In a pick-and-place machine, 52 spent tapes, 8 mm wide at 16 mm pitch, fall behind a feeder plate into a slot over a cutter; this part is the front of that funnel, and bars a hand that reaches in under the plate. Take the middle of the slot's front edge, on the sole's top face, as datum: the slot is 830 mm wide and runs 33 mm back, the blades meet 50 mm down and 26 mm back, the plate's underside lies 113 mm up and is tapped M5 at 300 mm either side, 140 mm in front, and the side posts' inner faces stand 426 mm either side, with windows from 72 to 222 mm in front and 28 to 85 mm up, while an 18 mm wide middle post ends 162 mm in front. Only light tape slides on it, indoors, and 120 are needed a year.

The guard has to close 113 mm of height across all 52 tapes while it hangs from the plate. It is laser cut from 2 mm DC01, folded and powder coated.

Its top flange starts 10 mm behind the middle post, so one sheet runs the whole width. From there a wall drops 60 mm, a level step runs 80 mm back, and the last flange slopes down at 49 degrees. That flange ends just over the slot's front edge, so tape that slides down it drops in.

The width is 840 mm, which leaves 6 mm to either post. The 51 x 16 + 8 = 824 mm that cover the outermost tapes would stop 14 mm short of either post, a gap for which ISO 13857 asks 120 mm to the blades where there are about 60. For 6 mm, or 6.5 mm when the guard sits against one post, it asks 20 mm at most.

A cheek folds up from each end of the step and centres the guard with 0.5 mm to either post. It also shuts the post's window behind the wall, through which a hand could otherwise round the wall's end. For that the cheeks run from 46 to 116 mm in front of the slot and up to 95 mm above the sole, 10 mm over the windows' tops. The windows begin at 72 mm, so the last 26 mm of each cheek find the post's face. In front the cheeks stop 5 mm behind the wall, clear of its fold; the slit there is 6 mm wide and over 140 mm from where the blades meet.

The model, in build123d:

```python
"""Tape guard. Its two cheeks centre it between the posts, and shut their windows behind the wall.
Drawn about the machine's origin: the brief's datum lies at (0, -578, 649), and the front is toward -y."""

from build123d import *

RIGHT = (1, 0, 0)
BACK = (0, 1, 0)
UP = (0, 0, 1)
DOWN = (0, 0, -1)
CLEARANCE = {3: 3.4, 4: 4.5, 5: 5.5, 6: 6.6, 8: 9, 10: 11, 16: 17.5}
CAP_HEAD = {3: (5.5, 2.5), 4: (7, 3), 5: (8.5, 4), 6: (10, 5), 8: (13, 6), 10: (16, 8), 16: (24, 14)}  # across, key


class Screws:
    """A set of like screws: the heads bear at seats and face out, grip is what they clamp, sink the counterbore's depth."""
    def __init__(self, d, length, grip, out, seats, sink=0, head="Cap"):
        self.d, self.length, self.grip, self.out, self.seats, self.sink, self.head = d, length, grip, out, seats, sink, head


def about(half, middle=0):
    return (middle - half, middle + half)


def grid(xs, ys, zs):
    xs, ys, zs = (v if isinstance(v, (list, tuple)) else [v] for v in (xs, ys, zs))
    return [(x, y, z) for x in xs for y in ys for z in zs]


SHEET = 2
BASE_Z = (110, 605)
DECK = BASE_Z[1]
SOLE_Z = (DECK, 649)
TAPE_SLOT_Y = (-578, -545)
TAPE_HALF = 415
BANK_X = 450
BANK_Z = (762, 787)
POST_T = 24
TAPE_GUARD = [(-730, BANK_Z[0] - 1), (-700, BANK_Z[0] - 1), (-700, 701), (-620, 701), (TAPE_SLOT_Y[0], SOLE_Z[1] + 3)]  # its last flange is the front of the funnel over the cutter
GUARD_CHEEK_X, GUARD_CHEEK_Y, GUARD_CHEEK_H = BANK_X - POST_T - 1.5, (-694, -624), 43
TAPE_GUARD_SCREWS = Screws(5, 10, SHEET, DOWN, grid(about(300), -718, BANK_Z[0] - SHEET), head="Button")
CUT = Mode.SUBTRACT
LOW = (Align.CENTER, Align.CENTER, Align.MIN)


def boss(places, way, d, length, mode=Mode.ADD):
    with Locations(*[Plane(p, z_dir=way).location for p in places]):
        Cylinder(d / 2, length, align=LOW, mode=mode)


def drill(places, way, d, depth):
    boss(places, way, d, depth, CUT)


def outline(points):
    """A sketch through (u, v) or (u, v, corner radius)."""
    with BuildSketch() as shape:
        Polygon(*[p[:2] for p in points], align=None)
        for u, v, radius in (p for p in points if len(p) == 3 and p[2]):
            fillet(shape.vertices().sort_by_distance((u, v, 0))[0], radius)
    return shape.sketch


def folded(path, t=SHEET):
    """The section of a bent sheet along its middle line; a third number is a bend's inside radius, which is else t."""
    points = [Vector(*p[:2]) for p in path]
    ways = [(b - a).normalized() for a, b in zip(points, points[1:])]
    faces = {1: [], -1: []}
    for given, point, before, after in zip(path, points, ways[:1] + ways, ways + ways[-1:]):
        mitre = Vector(0, 0, 1).cross(before + after) * (t / 2 / (1 + before.dot(after)))
        turn, radius = before.cross(after).Z, given[2] if len(given) == 3 else t
        for side, face in faces.items():
            corner = point + mitre * side
            face.append((corner.X, corner.Y, 0 if abs(turn) < 1e-6 else radius if turn * side > 0 else radius + t))
    return outline(faces[-1] + faces[1][::-1])


def prism(axis, span, sketch, mode=Mode.ADD):
    """Extrudes a sketch over a span of an axis. Its (u, v) are (y, z) along X, (x, z) along Y and (x, y) along Z."""
    plane, way = {"X": (Plane.YZ, RIGHT), "Y": (Plane.XZ, BACK), "Z": (Plane.XY, UP)}[axis]
    extrude(Pos(Vector(way) * min(span)) * (plane * sketch), abs(span[1] - span[0]), dir=way, mode=mode)


def under(screws, depth):
    return [tuple(Vector(p) - Vector(screws.out) * depth) for p in screws.seats]


def clear(*sets):
    """Clearance holes and counterbores for screws that pass through the part."""
    for s in sets:
        drill(under(s, s.grip), s.out, CLEARANCE[s.d], s.grip)
        if s.sink:
            drill(s.seats, s.out, CAP_HEAD[s.d][0] + 1, s.sink)


step = TAPE_GUARD[2][1]
with BuildPart() as guard:
    prism("X", about(TAPE_HALF + 5), folded(TAPE_GUARD))  # leaves 6 to either post, too little for a hand
    prism("Y", GUARD_CHEEK_Y, folded([(-GUARD_CHEEK_X, step + GUARD_CHEEK_H), (-GUARD_CHEEK_X, step), (GUARD_CHEEK_X, step), (GUARD_CHEEK_X, step + GUARD_CHEEK_H)]))
    clear(TAPE_GUARD_SCREWS)

result = guard.part
```
